The toy's arm has two joints close together: a swivel along the upper arm and a hinge square to it. This piece links them. Both must stay where a child puts them.

Datum: the axis of the upper arm's pin, at its mid-length.
- Upper arm's pin: 2.3 mm diameter, 5.2 mm free length, between a 5.1 mm shoulder and a 4.2 mm cap. The cap cannot be removed, so this piece goes on from the side.
- Forearm: its clip is 5 mm wide, made for a 2.3 mm pin, and also goes on from the side. Its middle lies 6.9 mm from the datum axis, and its hinge axis crosses that axis at a right angle. It must not slide off the end.

The swivel has to hold 0.5 mN·m, from a light forearm with 2 g in the claw. No screws or tools. Two per toy, 200,000 a year.

Sideways fitting calls for a C-clip on one side and a capped pin on the other, moulded together in ABS, which is springy enough to snap.

The clip's eye is 2.16 mm on the 2.3 mm pin, so it stays sprung and its friction holds the pose. The mouth is 1.8 mm wide with flared sides. The pin therefore spreads the jaws by 0.5 mm in all as it goes in. A slit runs from the eye to a cross slot behind it, so the jaws bend from the far end of that slot. This lengthens them and lowers their stress. The first mouldings must confirm the grip, because 0.14 mm is close to moulding scatter.

The block is 5 mm wide and leaves 0.2 mm of end play. On its other side stands a 2.3 mm pin, 5.2 mm long from 4.3 to 9.5 mm, centred at 6.9 mm. A 4.2 mm cap keeps the forearm on.

CAD program (build123d, mm):

```python
"""Elbow. Clips on the upper arm's pin along z, and offers the same pin along +x."""

import math
from build123d import *

ELBOW_PRELOAD = 0.14
JOINT_PIN_D, JOINT_PIN_L, JOINT_CAP_D, JOINT_CAP_L, JOINT_W = 2.3, 5.2, 4.2, 1.1, 5
ELBOW_MOUTH = 1.8
ELBOW_REACH = 4.3


def slope(angle):
    return math.tan(math.radians(angle))


def outline(corners, plane=Plane.XY, radius=0):
    with BuildSketch(plane) as sketch:
        area = sum(a[0] * b[1] - a[1] * b[0] for a, b in zip(corners, [*corners[1:], corners[0]]))
        Polygon(*(corners if area > 0 else corners[::-1]), align=None)
        if radius:
            fillet(sketch.vertices(), radius)
    return sketch.sketch


def oblong(x0, x1, y0, y1, plane=Plane.XY, radius=0):
    return outline([(x0, y0), (x1, y0), (x1, y1), (x0, y1)], plane, radius)


def turned(profile, plane=Plane.XY, mode=Mode.ADD):
    """Revolves (radius, height) corners about the plane's z axis."""
    revolve(outline(profile, Plane(plane.origin, x_dir=plane.x_dir, z_dir=-plane.y_dir)), Axis(plane.origin, plane.z_dir), mode=mode)


def stud(d, z0, z1, plane=Plane.XY, draft=0, lead=0, mode=Mode.ADD):
    """A round pin from z0 to z1 that narrows toward z1."""
    r, way = d / 2 - abs(z1 - z0) * slope(draft), math.copysign(1, z1 - z0)
    turned([(0, z0), (d / 2, z0), *([(r, z1 - way * lead), (r - lead, z1)] if lead else [(r, z1)]), (0, z1)], plane, mode)


def clip_slot(plane, mouth, preload):
    """A C-clip's eye, tight on the joint pin, with its mouth toward -x."""
    with BuildSketch(plane) as slot:
        Circle((JOINT_PIN_D - preload) / 2)
        add(outline([(0, -mouth / 2), (-1.5, -mouth / 2), (-3, -1.5), (-3, 1.5), (-1.5, mouth / 2), (0, mouth / 2)]))
    return slot.sketch


cap = ELBOW_REACH + JOINT_PIN_L
with BuildPart() as elbow:
    extrude(oblong(-2.7, ELBOW_REACH, -JOINT_W / 2, JOINT_W / 2, radius=0.9), JOINT_W / 2, both=True)
    fillet(elbow.edges().filter_by(Plane.XY), 0.3)
    with BuildSketch():
        add(clip_slot(Plane.XY, ELBOW_MOUTH, ELBOW_PRELOAD))
        with Locations((2.6, 0)):
            SlotOverall(2.9, 1.1, 90)
        add(oblong(0, 2.6, -0.4, 0.4))  # lets the jaws spring from the far end of the slot
    extrude(amount=JOINT_W / 2, both=True, mode=Mode.SUBTRACT)
    stud(JOINT_PIN_D, ELBOW_REACH, cap, Plane.YZ)
    stud(JOINT_CAP_D, cap, cap + JOINT_CAP_L, Plane.YZ, lead=0.15)

result = elbow.part
```
